This is the middle body of a servo motor: it holds the stator, joins the two end housings and passes the stator's 23.3 N m or the rear housing's 25.5 N m of brake torque to the front one, while all of it runs up to 60 K above room temperature. Measured along the axis from the motor's mounting face, the front housing meets it at −18 with a 121 mm spigot and the rear one at −81 with a 122 mm spigot, each 5 mm long with an O-ring to be sealed to IP67; M6 screws reach 13 mm in from both ends at (33, 59.5) mm from the axis and its three quarter turns. The steel stator, 122.08 mm across and 52 mm long, enters from the rear and must stop at −23.5, clocked by a 3 × 6 mm dowel at −69.5 and 285°; nothing may stand more than 1 mm outside the front housing's 130 mm square, and 20,000 are needed a year.

The section is the same from end to end, so I extrude it in 6063-T6 and cut it to 63 mm. Only the bores, faces, threads and a dowel hole need machining.

A barrel of 129 mm leaves a 3.5 mm wall round the 122 mm bore. Eight rails rise to the 130 mm square. Four of them hold the M6 threads, tapped 15 mm deep from each end, with 4 mm of metal between thread and bore. The other four carry three ribs each, which add surface for cooling.

The bore is 122 mm from the rear and 121 mm from −23.5 forward. That 0.5 mm step stops the stator, and a relief groove 0.2 mm deep lets it seat square.

The stator is 0.08 mm larger than the bore, so the frame is shrunk on. At 60 K above room temperature the aluminium outgrows the steel by 0.084 mm and loses that grip, so the joint also needs adhesive, and a reamed hole takes the dowel. That hole goes through the wall between the two O-rings, so the dowel is pressed in with adhesive round it, to keep water out. Both bores have lead-ins for the O-rings. They are finished to JS7 and true to the axis within 0.03 mm, because they centre the housings. The js6 spigots have the same nominal sizes; the shrunk-in stator swells the frame, and that gives them their play.

The model, in CadQuery:

```python
"""Frame."""

from math import cos, hypot, radians, sin, tan
import cadquery as cq

PITCH = {2.5: 0.45, 3: 0.5, 4: 0.7, 5: 0.8, 6: 1.0}
DRILL_ANGLE = 140
LEAD_IN = 0.5
DOWEL_L = 6
DOWEL_REAM = 2.98
BLEND = 0.8                      # where the rails meet the barrel
FRAME_FRONT = -18
FRAME_REAR = -81
FRAME_L = FRAME_FRONT - FRAME_REAR
SQUARE = 130
HALF = SQUARE / 2
BARREL_R, RAIL_IN, RAIL_OUT = 64.5, 27, 38
RAIL_W, RAIL_AT = RAIL_OUT - RAIL_IN, (RAIL_IN + RAIL_OUT) / 2
RIB_W, FLUTE_DEPTH, SLOT_DEPTH, LEDGE_W, LEDGE_DROP = 1.6, 1.1, 5, 1.4, 3.2
TIE_AT = (33, 59.5)
TIE_DEPTH = 15
FRAME_BORE = 122
FRONT_BORE = 121
STACK_L = 52
STACK_FRONT = (FRAME_FRONT + FRAME_REAR + STACK_L) / 2
STACK_REAR = STACK_FRONT - STACK_L
STATOR_DOWEL_ANGLE, STATOR_DOWEL_Z = 285, STACK_REAR + 6            # through the frame's underside, into the groove on a tooth's back
RELIEF_W = 1.5
RELIEF_DEPTH = 0.2
FRAME_RELIEF = (FRAME_BORE / 2 + RELIEF_DEPTH, STACK_FRONT - RELIEF_W, STACK_FRONT)      # lets the stack seat on its shoulder
FRAME_INSIDE = [(FRAME_BORE / 2 + LEAD_IN, FRAME_REAR), (FRAME_BORE / 2, FRAME_REAR + 1), (FRAME_BORE / 2, STACK_FRONT),
                (FRONT_BORE / 2, STACK_FRONT), (FRONT_BORE / 2, FRAME_FRONT - 1), (FRONT_BORE / 2 + LEAD_IN, FRAME_FRONT)]


def slope(angle, length):
    return tan(radians(angle)) * abs(length)


def turned(point, angle):
    """A point turned about the axis."""
    x, y = point
    return x * cos(radians(angle)) - y * sin(radians(angle)), x * sin(radians(angle)) + y * cos(radians(angle))


def around(point, count=4, start=0):
    """A point repeated evenly about the axis."""
    return [turned(point, start + k * 360 / count) for k in range(count)]


TIES = around(TIE_AT)


def revolved(points):
    """Half a section through the axis, revolved about it."""
    return cq.Workplane("XZ").polyline(points).close().revolve(360, (0, 0, 0), (0, 1, 0))


def band(r0, r1, z0, z1):
    return revolved([(r0, z0), (r1, z0), (r1, z1), (r0, z1)])


def drill_depth(thread, depth):
    """Full-diameter depth of the core hole under a thread."""
    return depth + 2 * PITCH[thread]


def tapped(thread, depth, face=0, way=-1):
    """A blind tapped hole with its core hole and drill point."""
    core, deep = (thread - PITCH[thread]) / 2, drill_depth(thread, depth)
    points = [(0, -1), (thread / 2, -1), (thread / 2, depth), (core, depth), (core, deep), (0, deep + slope(90 - DRILL_ANGLE / 2, core))]
    return revolved([(r, face + way * z) for r, z in points])


def bar(x0, x1, y0, y1):
    """A rectangular bar as long as the frame."""
    return cq.Workplane("XY", origin=(x0, y0, FRAME_REAR)).box(x1 - x0, y1 - y0, FRAME_L, centered=False)


def rail(side, radius=0.8):
    """A rail on the top side: 1 the screw rail, -1 the ribbed one."""
    left, right = side * RAIL_AT - RAIL_W / 2, side * RAIL_AT + RAIL_W / 2
    return bar(left, right, 48, HALF).edges("|Z and >Y").fillet(radius)


def ledge(to=LEDGE_W - RAIL_IN):
    """The step along the ribbed rail."""
    return bar(-RAIL_IN - 1, to, 55, HALF - LEDGE_DROP).edges("|Z and >X and >Y").fillet(0.5)


def on_barrel(edge):
    """Whether an edge is a corner between the barrel and a rail."""
    c = edge.Center()
    return abs(hypot(c.x, c.y) - BARREL_R) < 1e-4 and min(abs(c.x), abs(c.y)) > 1


def frame_extrusion():
    """The outside of the extrusion: a barrel with four screw rails and four ribbed rails."""
    flute = (RAIL_W - 3 * RIB_W) / 2
    body = cq.Workplane("XY", origin=(0, 0, FRAME_REAR)).circle(BARREL_R).extrude(FRAME_L)
    for angle in (0, 90, 180, 270):
        for part in (rail(1, 0.5), rail(-1, 0.5), ledge()):
            body = body.union(part.rotate((0, 0, 0), (0, 0, 1), angle))
    body = body.edges("|Z").filter(on_barrel).fillet(BLEND)
    for side, depth in ((1, FLUTE_DEPTH), (-1, SLOT_DEPTH)):
        for step in (-1, 1):
            x = side * RAIL_AT + step * (flute + RIB_W) / 2
            groove = bar(x - flute / 2, x + flute / 2, HALF - depth, HALF + 1).edges("|Z and <Y").fillet(0.4)
            for angle in (0, 90, 180, 270):
                body = body.cut(groove.rotate((0, 0, 0), (0, 0, 1), angle))
    return body


frame = (
    frame_extrusion()
    .cut(revolved([(0, FRAME_REAR), *FRAME_INSIDE, (0, FRAME_FRONT)]))
    .cut(band(FRONT_BORE / 2, *FRAME_RELIEF))
)
for x, y in TIES:
    frame = frame.cut(tapped(6, TIE_DEPTH, FRAME_FRONT, -1).translate((x, y, 0)))
    frame = frame.cut(tapped(6, TIE_DEPTH, FRAME_REAR, 1).translate((x, y, 0)))

dowel_plane = cq.Plane(
    origin=(*turned((BARREL_R + 1, 0), STATOR_DOWEL_ANGLE), STATOR_DOWEL_Z),
    xDir=(0, 0, 1),
    normal=(*turned((1, 0), STATOR_DOWEL_ANGLE), 0),
)
frame = frame.cut(cq.Workplane(dowel_plane).circle(DOWEL_REAM / 2).extrude(-(DOWEL_L + 1)))

result = frame
```
